Please join a gear motor to the output shaft of a pool robot's drive. The two shafts are held by different housings and may lie slightly out of line; the motor's bearings must not feel it.

Take z = 0 where the motor shaft's flat begins. Both shafts are 8 mm across with one flat, 3.0 mm from the axis. The motor's flat runs to its tip at z 9. The output shaft starts at z 9.5, and its flat ends at a collar at z 18.5. The space around them is 17 mm across at its narrowest.

Torque is 1 N m in use and 3 N m when the brush jams, both ways, at 40 rpm. The place is dry and sealed. The part must slip on by hand, as the shafts come together only at assembly. 40,000 a year are needed.

A steel Oldham coupling links the shafts: a hub on each flat, and between the hubs a disc whose crossed slots slide on their tongues. Each bore is 8.2 mm with its flat 3.1 mm from the axis, 0.1 mm clear all round, so the hubs slip on by hand. One hub and the disc go on the motor's shaft, and the other hub on the output shaft, where grease holds it. As the shafts come together, the output shaft is turned by hand until the tongue drops into its slot.

A one-piece sleeve on both flats would be simpler, but under torque it fails to spare the motor's bearings. Each shaft turns about 4.5° in its bore, until an edge of its flat bears 2.4 mm off the axis and presses its round side against the bore. In a shared sleeve that forces the two shafts into line, with a side load of up to 1,000 / 2.4 = 420 N in use and 1,250 N in a jam. In a hub of its own, the two forces on each shaft cancel.

The tongues pass the torque on at 6.25 mm from the axis, with 1,000 / 12.5 = 80 N at each end. All that the motor's bearings still feel is the friction of the two greased tongues, at right angles to each other: at a coefficient of 0.15, 160 × 0.15 × √2 = 34 N in use and 102 N in a jam.

The disc's hole is 10 mm, 1 mm clear of the shafts all round. The play in bores and slots can use up 0.4 mm of that, so the shafts may lie 0.6 mm out of line.

At 3 N m the edge of the flat takes 3,000 / 2.4 = 1,250 N. Over a hub's 6.5 mm that is 192 N a mm. Acetal would give way: with all 2.65 mm of the half flat at its 65 MPa, it holds only 65 × 6.5 × 2.65² / 2 = 1,480 N mm; steel that yields at 300 MPa beds in over 0.8 mm, which leaves it a lever of 2 mm. With the shafts 0.6 mm out of line, each end of a tongue still bears on at least 1.9 × 1.5 mm, and then takes 240 N, or 84 MPa. If the 2.8 mm of disc under a slot took all of that, 2.85 mm off its middle, it would see 240 × 2.85 × 6 / (2.5 × 2.8²) = 209 MPa in bending and 34 MPa in tension, still under 300 MPa.

All the steps of hub and disc face along the axis, so a sintering press makes them, with a punch for each level and the D-shaped bore finished by a core rod. The tongue stands at 45° to the flat, so that the same hub, turned over, serves the other shaft. Broaching the flat in turned hubs would add an operation to each of 80,000 pieces.

At 18 mm long it has 0.5 mm of float between the end of the motor's flat and the collar. Each hub always has its full 6.5 mm on its shaft's flat, and the 2 mm tongues stay at least 1.5 mm deep in their slots. An outside of 15 mm leaves the hubs a 3.4 mm wall and passes the 17 mm opening with 1 mm to spare all round.

The coupling is three loose pieces of two shapes, so it takes two parts: 80,000 hubs and 40,000 discs a year. The model builds both shapes where they sit on the motor's side. Its result is the hub; the disc is there under its own name, to be drawn and ordered as a second part.

The model, in OpenSCAD:

```openscad
// Oldham coupling. A hub sits on the flat of each shaft; the greased disc between them slides both ways, and passes torque but no side load beyond its friction.

$fn = 96;
eps = 0.01;

MOTOR_FLAT = 7;
SHAFT_D = 8;
COUPLING_D = 15;
COUPLING_L = 18;
COUPLING_PLAY = 0.2;
DISC_T = 5;
HUB_L = (COUPLING_L - DISC_T) / 2;  // without its tongue
TONGUE_W = 4;
TONGUE_H = 2;

module hole(d, z0, z1) {
    translate([0, 0, z0])
        cylinder(d = d, h = z1 - z0);
}

module motor_flat(play = 0) {
    translate([MOTOR_FLAT - SHAFT_D / 2 + play / 2, -5])
        square([SHAFT_D, 10]);
}

module coupling_bore(z0, z1) {
    translate([0, 0, z0])
        linear_extrude(z1 - z0)
            difference() {
                circle(d = SHAFT_D + COUPLING_PLAY);
                motor_flat(COUPLING_PLAY);
            }
}

// A bar right across the coupling, at an angle to the flats.
module tongue(z0, z1, turn) {
    rotate([0, 0, turn])
        translate([-COUPLING_D - 1, -TONGUE_W / 2, z0])
            cube([2 * COUPLING_D + 2, TONGUE_W, z1 - z0]);
}

module hub() {
    difference() {
        hole(COUPLING_D, 0, HUB_L + TONGUE_H);
        difference() {
            hole(2 * COUPLING_D, HUB_L, COUPLING_L);
            tongue(HUB_L - 1, COUPLING_L + 1, 45);
        }
        coupling_bore(-eps, COUPLING_L);
    }
}

// The same hub, turned over, serves the output shaft: the flats stay in line and the tongues cross.
// The pieces must stay loose, so the result is the hub alone; the disc is a part of its own
hub();
```
